Two racks slide in opposite directions on either side of this gear, which keeps a gripper's jaws in step. Their pitch lines lie 8 mm from its axis; their teeth have module 0.8 and a 20 degree pressure angle, are 6.7 mm wide at the pitch line, and are centred 4.6 mm above the floor of a round pocket. The pocket is 19 mm wide and leaves 9.2 mm of height under its lid. The gear turns on a fixed 5.97 mm axle through 215 degrees and back, 40 times a minute, greased once for life. If one jaw is blocked, each rack pushes on it with 106 N. It is lowered into mesh from above, after the racks. We build 3,000 grippers a year.

The pitch diameter is 16 mm, so module 0.8 gives 20 teeth and a tip diameter of 17.6 mm, 0.7 mm clear of the pocket all round. The torque is at most 106 N x 8 mm = 0.85 N m.

I hob the teeth in 42CrMo4 and harden them, because some of them meet both racks in every stroke. The bore is ground afterwards and runs directly on the greased axle: 211 N over 6 x 9 mm is 4 MPa, so no separate bush is needed.

The teeth are 8 mm wide, which covers the racks' 6.7 mm even when the gear floats. A 10 mm hub stands out 0.5 mm on each side, so the hub rubs on floor and lid and the teeth do not. The whole is 9 mm high and has 0.2 mm of end play. Chamfers of 0.5 mm on the tooth ends help it slide into mesh.

CAD program (FreeCAD, mm):

```python
"""Pinion. The origin is the middle of the face width."""

from math import acos, cos, pi, radians, sin, tan
import FreeCAD as App
import Part
from FreeCAD import Vector

EDGE = 0.3
LEAD_IN = 0.5
AXLE_HOLE_D = 6
MODULE, TEETH, PRESSURE_ANGLE, BACKLASH = 0.8, 20, 20, 0.03
TOOTH_PITCH, PITCH_R = pi * MODULE, MODULE * TEETH / 2
PINION_D = MODULE * (TEETH + 2)
PINION_FACE, PINION_L, PINION_HUB_D = 8, 9, 10
BOTH = (1, -1)
Z_AXIS = Vector(0, 0, 1)


def turned(points):
    """A solid of revolution about the z axis from (diameter, z) corners."""
    corners = [Vector(d / 2, 0, z) for d, z in points]
    face = Part.Face(Part.makePolygon(corners + corners[:1]))
    return face.revolve(Vector(0, 0, 0), Z_AXIS, 360)


def mouth_of(d, size=EDGE):
    return [(d + 2 * size, 0), (d, size)]


def bore(shape, top, *points):
    """Cuts a round hole of (diameter, depth) corners."""
    corners = [(0, 0), *points, (0, points[-1][1])]
    return shape.cut(turned([(d, top - depth) for d, depth in corners]))


def tooth_flank(side):
    """Points of one involute flank, from the base circle to the tip, of the tooth on +X."""
    alpha = radians(PRESSURE_ANGLE)
    base = PITCH_R * cos(alpha)
    at_base = (TOOTH_PITCH / 2 - BACKLASH) / (2 * PITCH_R) + tan(alpha) - alpha
    points = []
    for k in range(7):
        r = base + (PINION_D / 2 - base) * (k / 6) ** 1.5
        roll = acos(min(1, base / r))
        angle = side * (at_base - tan(roll) + roll)
        points.append(Vector(r * cos(angle), r * sin(angle), 0))
    return points


def rotate(point, angle):
    return App.Rotation(Z_AXIS, angle).multVec(point)


def spline(points):
    curve = Part.BSplineCurve()
    curve.interpolate(points)
    return curve.toShape()


edges = []
root = PITCH_R - 1.25 * MODULE
for k in range(TEETH):
    angle, step = k * 360 / TEETH, 360 / TEETH
    rising, falling = ([rotate(p, angle) for p in tooth_flank(side)] for side in (-1, 1))
    edges.append(spline(rising))
    edges.append(Part.Arc(rising[-1], rotate(Vector(PINION_D / 2, 0, 0), angle), falling[-1]).toShape())
    edges.append(spline(falling[::-1]))
    edges.append(Part.Arc(falling[0], rotate(Vector(root, 0, 0), angle + step / 2), rotate(rising[0], step)).toShape())
profile = Part.Face(Part.Wire(edges))
upper, lower = (profile.extrude(Vector(0, 0, side * PINION_FACE / 2)) for side in BOTH)
pinion = upper.fuse(lower).removeSplitter()

# the tooth ends are chamfered to slide into mesh
for side in BOTH:
    face, inner, outer = side * PINION_FACE / 2, PINION_D - 2 * LEAD_IN, PINION_D + 2 * LEAD_IN
    pinion = pinion.cut(turned([(inner, face), (outer, face), (outer, face - side * 2 * LEAD_IN)]))

pinion = pinion.fuse(Part.makeCylinder(PINION_HUB_D / 2, PINION_L, Vector(0, 0, -PINION_L / 2)))
pinion = bore(pinion, PINION_L / 2, *mouth_of(AXLE_HOLE_D), (AXLE_HOLE_D, PINION_L - EDGE), (AXLE_HOLE_D + 2 * EDGE, PINION_L))

result = pinion
Part.show(result)
```
